- A robot's cables run in a 42.5 mm conduit that rolls in a loop round the base as the column turns 370°. This piece carries the loop's upper run past the column's end stop.
- Datum: the column's axis, heights from the floor, and a middle line through the stop.
- The conduit's axis lies on a radius of 362 mm, 313.5 mm high when taut; it sags and slides along.
- A stop pin sweeps everything inside a radius of 326 mm.
- Below 190 mm the stop reaches 325 mm out along that line, on the line itself 346 mm. Above, its arm swings 319 mm out, under a 223 mm arc about 66 mm height.
- Outside stands a sheet cone: radius 433 mm at 92 high, 394 at 304 high.
- Overhead, two things turn with the column: the pin's boss, 312 mm high and out to a radius of 335 mm, and the clip round the conduit's end, 48.5 mm across and hanging to 289.5 mm.
- Cast pads with threads can stand on the base where needed, their tops at 32 mm height.
- Load: a few kilograms of cable. Water must run off.
- 400 a year.

The conduit needs a smooth curved bed, held up from outside the stop. That is an awkward shape to fold or weld, so it is one A356 sand casting, and powder coat makes the bed slippery.

- **Bed:** 6 mm thick, from radius 331 to 393 mm, with its top at 281 mm. That is 11 mm under the taut conduit, so it only carries sag. It spans 64° about the middle line.
- **Wall:** on the inner edge, up to 304 mm, almost 6 mm thick at the bed and 4.5 mm at its top. It stands 5 mm outside the pin's sweep and keeps the conduit off the pin. The pin's boss passes 8 mm above it, and the clip almost 4 mm beside it.
- **Ends:** each runs on for 45 mm and falls 20 mm, so the sliding conduit climbs on without catching.
- **Legs:** two, at 25° either side, outside a radius of 366 mm and so clear of the stop.
- **Feet:** milled at 32 mm height, one M8 screw each. Holes of 15 mm in the bed let screw and driver through.
- **Drains:** four 6.6 mm holes, which also hold the casting for milling.
- **Draft:** without it, the pattern would tear the sand. The wall and the ends have at least 1.5°, taken off toward the top, which is under 1 mm a face. On legs drawn upright, 1.5° would add 6 mm a face at the bed and block the screws' way, and the feet would lock in the sand. So each leg has a core from a box that parts radially, where 1.5° takes 0.8 mm off a side at most. The leg's pattern leaves that box outward and 1.5° downward. This keeps the foot's top level under the screw's head, and its underside, which slopes 3°, is milled flat.

CAD program (CadQuery, mm):

```python
"""Loop guide."""

import math
import cadquery as cq

DRAFT = 1.5  # degrees, on cast faces
LOOP_R = 362
GUIDE_SECTION, GUIDE_A, GUIDE_RAMP = [(331, 275, 1), (393, 275, 1), (392.8, 281, 3), (337, 281, 3), (336.3, 304, 2), (331.8, 304, 2)], 32, (45, 20)  # half its arc; each end's length and fall
GUIDE_LEG_A, GUIDE_LEG, GUIDE_FOOT, GUIDE_FOOT_Z, GUIDE_SCREW = 25, (366, 392, 6, 18), (30, 36, 8), 32, (375, 20)  # a leg: from, to, wall, half width; a foot: depth, width, height; its screw: radius, off the leg
CLAMP_HOLE = 6.6  # drains and tooling holes, by which the large castings are screwed down for milling
SCREW_HOLE = 9
DRIVER_HOLE = 15


def outline(plane, nodes):
    """A closed wire of lines and tangent arcs through nodes of (a, b, corner radius)."""
    corners = []
    for before, (a, b, r), after in zip(nodes[-1:] + nodes[:-1], nodes, nodes[1:] + nodes[:1]):
        corner = cq.Vector(a, b)
        u = (cq.Vector(*before[:2]) - corner).normalized()
        v = (cq.Vector(*after[:2]) - corner).normalized()
        half = u.getAngle(v) / 2
        trim = r / math.tan(half)
        middle = corner + (u + v).normalized() * (r / math.sin(half) - r)
        corners.append([(p.x, p.y) for p in (corner + u * trim, middle, corner + v * trim)])
    wire = cq.Workplane(plane).moveTo(*corners[0][2])
    for start, middle, end in corners[1:] + corners[:1]:
        wire = wire.lineTo(*start).threePointArc(middle, end)
    return wire.close()


def lean(x, angle):
    return (GUIDE_LEG[1] - x) * math.tan(math.radians(angle))


def leg_block(x0, y0, x1, y1, high):
    """An upright block of a leg. Its pattern leaves the core box outward: its sides have draft."""
    sides = [(x0, y0 + lean(x0, DRAFT)), (x1, y0 + lean(x1, DRAFT)), (x1, y1 - lean(x1, DRAFT)), (x0, y1 - lean(x0, DRAFT))]
    return cq.Workplane("XY").polyline(sides).close().extrude(high)


def guide_leg():
    """A leg's web and flange; the underside has twice the draft."""
    inner, outer, wall, half = GUIDE_LEG
    floor = GUIDE_SECTION[0][1] + 1 - GUIDE_FOOT_Z
    web = leg_block(inner, -wall / 2, outer - 1, wall / 2, floor)
    flange = leg_block(outer - wall - 1, -half, outer - 1, half, floor).edges("|Z").fillet(1)
    start, end = inner - 1, outer + 1
    upright = [(start, 1 + lean(start, 2 * DRAFT)), (end, 1 + lean(end, 2 * DRAFT)), (end, floor + 1), (start, floor + 1)]
    return web.union(flange).intersect(cq.Workplane("XZ").polyline(upright).close().extrude(60, both=True))


def guide_foot(s):
    """A foot, with its screw hole."""
    (_, outer, wall, _), (deep, wide, high) = GUIDE_LEG, GUIDE_FOOT
    near, far = sorted((s * wall / 2, -s * wide))
    foot = leg_block(outer - deep, near, outer, far, high).edges("|Z").fillet(2)
    hole = cq.Workplane("XY", origin=(0, 0, -1)).center(GUIDE_SCREW[0], -s * GUIDE_SCREW[1]).circle(SCREW_HOLE / 2).extrude(high + 2)
    return foot.cut(hole)


def guide_ramp(s):
    """The falling end of the guide; its end face has draft too."""
    long, fall = GUIDE_RAMP
    profile = outline("XZ", GUIDE_SECTION).val()
    ramp = cq.Workplane(obj=cq.Solid.extrudeLinear(profile, [], cq.Vector(0, s * long, -fall)))
    top = long - 60 * math.tan(math.radians(DRAFT))
    ends = cq.Workplane("YZ", origin=(300, 0, 0)).polyline([(-long, 250), (long, 250), (top, 310), (-top, 310)]).close().extrude(120)
    return ramp.intersect(ends)


def turned(body, angle):
    return body.rotate((0, 0, 0), (0, 0, 1), angle)


guide = turned(outline("XZ", GUIDE_SECTION).revolve(2 * GUIDE_A, (0, 0, 0), (0, 1, 0)), 90 - GUIDE_A)
for s in (-1, 1):  # each foot points toward the other
    guide = guide.union(turned(guide_ramp(s), 90 + s * GUIDE_A))
    guide = guide.union(turned(guide_leg().translate((0, 0, GUIDE_FOOT_Z)), 90 + s * GUIDE_LEG_A))
    guide = guide.union(turned(guide_foot(s).translate((0, 0, GUIDE_FOOT_Z)), 90 + s * GUIDE_LEG_A))

# screws and driver pass through its floor
floor_holes = cq.Workplane("XY", origin=(0, 0, GUIDE_SECTION[0][1] - 1))
for s in (-1, 1):
    driver = floor_holes.pushPoints([(GUIDE_SCREW[0], -s * GUIDE_SCREW[1])]).circle(DRIVER_HOLE / 2).extrude(8)
    guide = guide.cut(turned(driver, 90 + s * GUIDE_LEG_A))

spots = [((LOOP_R + 20) * math.cos(math.radians(a)), (LOOP_R + 20) * math.sin(math.radians(a))) for a in (60, 75, 105, 120)]
guide = guide.cut(floor_holes.pushPoints(spots).circle(CLAMP_HOLE / 2).extrude(8))

result = guide
```
